Each motor of our robot arm hangs on a plate that slides to tension its belt. Three M4 cap screws hold the plate, each through a slot 4.5 mm wide and 8.5 mm long. The plate is soft steel sheet, 3 mm thick. The screw heads are 7 mm across, and each screw pulls with about 4 kN.

Design the piece between head and plate, so that the head neither digs into the slot's edges nor lets the belt go slack. The screw may stand anywhere in the middle 4 mm of the slot. Up to 12 mm across is free round each screw. It sits dry, under a cover. Eighteen go into every robot: 27,000 a year.

With the screw in the middle of the slot, a 7 mm head touches only about 9 mm² of plate. At 4 kN that is some 430 MPa, and soft sheet gives way. A ring 11 mm across rests on about 51 mm², which brings it down to 78 MPa and stays inside the 12 mm that is free.

I make it 4 mm thick. The load has to spread 2 mm outward from head to rim, and this thickness does that without the ring dishing into the slot. It also lengthens what the screw clamps from 3 to 7 mm, so the screw stretches more and loses less pull as the faces settle. The bore is 4.5 mm.

At 27,000 a year it is a plain bar-lathe part in free-cutting steel, with both outer edges broken by 0.3 mm. Blackening is enough in a dry place.

The model, in CadQuery:

```python
"""Slot washer."""

import cadquery as cq

CLEAR = {3: 3.4, 4: 4.5, 5: 5.5}
SLOT_WASHER = (11, 4)


def rim_line(d, low, high, edge=0.3):
    """The corners of an outer diameter with both edges broken, from low up to high."""
    return [(d / 2 - edge, low), (d / 2, low + edge), (d / 2, high - edge), (d / 2 - edge, high)]


WASHER_LINES = rim_line(SLOT_WASHER[0], 0, SLOT_WASHER[1]), [(CLEAR[4] / 2, SLOT_WASHER[1]), (CLEAR[4] / 2, 0)]
lines = WASHER_LINES

result = (
    cq.Workplane("XZ")
    .polyline([*lines[0], *lines[1]])
    .close()
    .revolve(360, (0, 0, 0), (0, 1, 0))
)
```
